- One side of a split 90° bend that turns table tennis balls from a feeder's outlet up into a lift tube.
- Datum: centre of the outlet opening, x along the flow, y up. The split lies in the x-y plane.
- Lift tube: 50 outside, 44 inside, vertical at x 50, its foot at y 50.
- Mating half: two 2.9 tapping screws at (54.5, -6.5) and (71.7, 18.1), driven from this side.
- Feeder track: one 2.9 screw from below at x -7, on the split line; seat at y -30.5.
- A surrounding collar leaves 55.5 mm for whatever holds the tube.
- Balls are 40.0 to 40.6 mm, pushed with up to 24 N when the feeder stalls.
- Dry indoor use; 3,000 a year.

A closed 90° bend can't be cored with a straight pull, but half of one can. I therefore split it along its centre plane and mould this half in ABS, parted on the joint face.

The bore is 43 mm, so the largest ball has 2.4 mm of play, and the bend's radius is the 50 mm that the two neighbours leave. The wall is 2.5 mm.

At the top the half widens into a socket 50.15 mm across and 18 mm deep. The lift tube stands on its shoulder, and because the tube is 44 mm inside, a rising ball meets a wider bore and no edge. The socket measures 55.15 mm outside, which passes the collar.

Both lugs have sunk screw heads on this side. The foot carries half of the track screw's hole, so that one screw holds both halves.

The model, in FreeCAD:

```python
"""Lower elbow right."""

import math
import FreeCAD as App
import Part
from FreeCAD import Vector


def sin(degrees):
    return math.sin(math.radians(degrees))


def cos(degrees):
    return math.cos(math.radians(degrees))


def tan(degrees):
    return math.tan(math.radians(degrees))


def polar(r, degrees, centre=(0, 0)):
    return centre[0] + r * cos(degrees), centre[1] + r * sin(degrees)


WALL, DRAFT, PIN_DRAFT = 2.5, 1, 0.6
CLEAR = 3.2
HEAD_ROOM = 6.2
POST_D = HEAD_ROOM + 3.6  # hollow post that a screw is sunk in
BORE = 43
BEND_R = 50
PIPE_D = BORE + 2 * WALL
LIFT_D = 50
SOCKET_D = LIFT_D + 0.15
SOCKET_OUT = SOCKET_D + 2 * WALL
TRACK_Z = 50
OUTLET_Z = TRACK_Z + BORE / 2
TRACK_SEAT = 41
ELBOW_LUGS, ELBOW_FOOT, SOCKET_DEPTH = [polar(78.5, a, (0, BEND_R)) for a in (-46, -24)], 7, 18
LUG_H = 7
Z = Vector(0, 0, 1)


def polygon(*corners):
    """A closed wire through the corners."""
    points = [Vector(*corner) for corner in corners]
    return Part.makePolygon(points + points[:1])


def boss(d, z0, z1, centre):
    """A round from z0 to z1, d across at z1 and wider at its root."""
    height = abs(z1 - z0)
    return Part.makeCone(d / 2 + height * tan(PIN_DRAFT), d / 2, height, Vector(*centre, z0), Vector(0, 0, z1 - z0))


def quarter_pipe(d):
    """A quarter of a ring of BEND_R, and only what lies above z = 0."""
    a, b = Vector(0, -d / 2, 0), Vector(0, d / 2, 0)
    arc = Part.Arc(a, Vector(0, 0, d / 2), b).toShape()
    half_disc = Part.Face(Part.Wire([arc, Part.LineSegment(b, a).toShape()]))
    return half_disc.revolve(Vector(0, BEND_R, 0), Z, 90)


def half_turned(*profile):
    """Corners (r, y), revolved about the socket's axis through the half above z = 0."""
    face = Part.Face(polygon(*[(BEND_R + r, y, 0) for r, y in profile]))
    return face.revolve(Vector(BEND_R, 0, 0), Vector(0, -1, 0), 180)


def foot_bracket(height):
    """An angle bracket from z = 0 up; its walls lean in on the way."""
    lean = height * tan(PIN_DRAFT)
    x0, x1, y0, y1 = -ELBOW_FOOT - 5, 3, foot - WALL, -BORE / 2
    block = Part.makeLoft([
        polygon((x0, y0, 0), (x1, y0, 0), (x1, y1, 0), (x0, y1, 0)),
        polygon((x0 + lean, y0 + lean, height), (x1 - lean, y0 + lean, height),
                (x1 - lean, y1 - lean, height), (x0 + lean, y1 - lean, height)),
    ], True, True)

    # the inner walls, led around the inner corner
    corner = Vector(0.3, foot, 0)
    section = Part.Face(polygon(
        (corner.x, foot, 0), (corner.x + 8, foot, 0), (corner.x + 8, foot, height), (corner.x + lean, foot, height)))
    upright = section.extrude(Vector(0, 20, 0))
    bend = section.revolve(corner, Vector(0, 0, -1), 90)
    flat = section.rotated(corner, Z, -90).extrude(Vector(-20, 0, 0))
    return block.common(upright.multiFuse([bend, flat]).removeSplitter()).removeSplitter()


foot, top = TRACK_SEAT - OUTLET_Z, BEND_R + SOCKET_DEPTH

socket = half_turned((0, BEND_R - WALL), (SOCKET_OUT / 2, BEND_R - WALL + 0.5), (SOCKET_OUT / 2, top), (0, top + 1))
posts = [boss(POST_D, 0, LUG_H, centre) for centre in ELBOW_LUGS]
body = quarter_pipe(PIPE_D).multiFuse([socket, foot_bracket(6)] + posts).removeSplitter()

# pipe bore and socket
body = body.cut(quarter_pipe(BORE))
body = body.cut(half_turned(
    (0, BEND_R - 0.5), (SOCKET_D / 2, BEND_R), (SOCKET_D / 2, top - 1), (SOCKET_D / 2 + 0.6, top + 2), (0, top + 2)))

# screw holes
for centre in ELBOW_LUGS:
    body = body.cut(boss(HEAD_ROOM, LUG_H, WALL, centre))
    body = body.cut(Part.makeCylinder(CLEAR / 2, WALL, Vector(*centre, 0)))
body = body.cut(Part.makeCylinder(CLEAR / 2, WALL + 2, Vector(-ELBOW_FOOT, foot + 1, 0), Vector(0, -1, 0)))

# draft on the pipe's open end
end = Part.Face(polygon((-1, 30, 0), (0, 30, 0), (PIPE_D * tan(DRAFT), 30, PIPE_D), (-1, 30, PIPE_D)))
body = body.cut(end.extrude(Vector(0, -30 - (PIPE_D / 2 + 1), 0)))

result = body.removeSplitter()
Part.show(result)
```
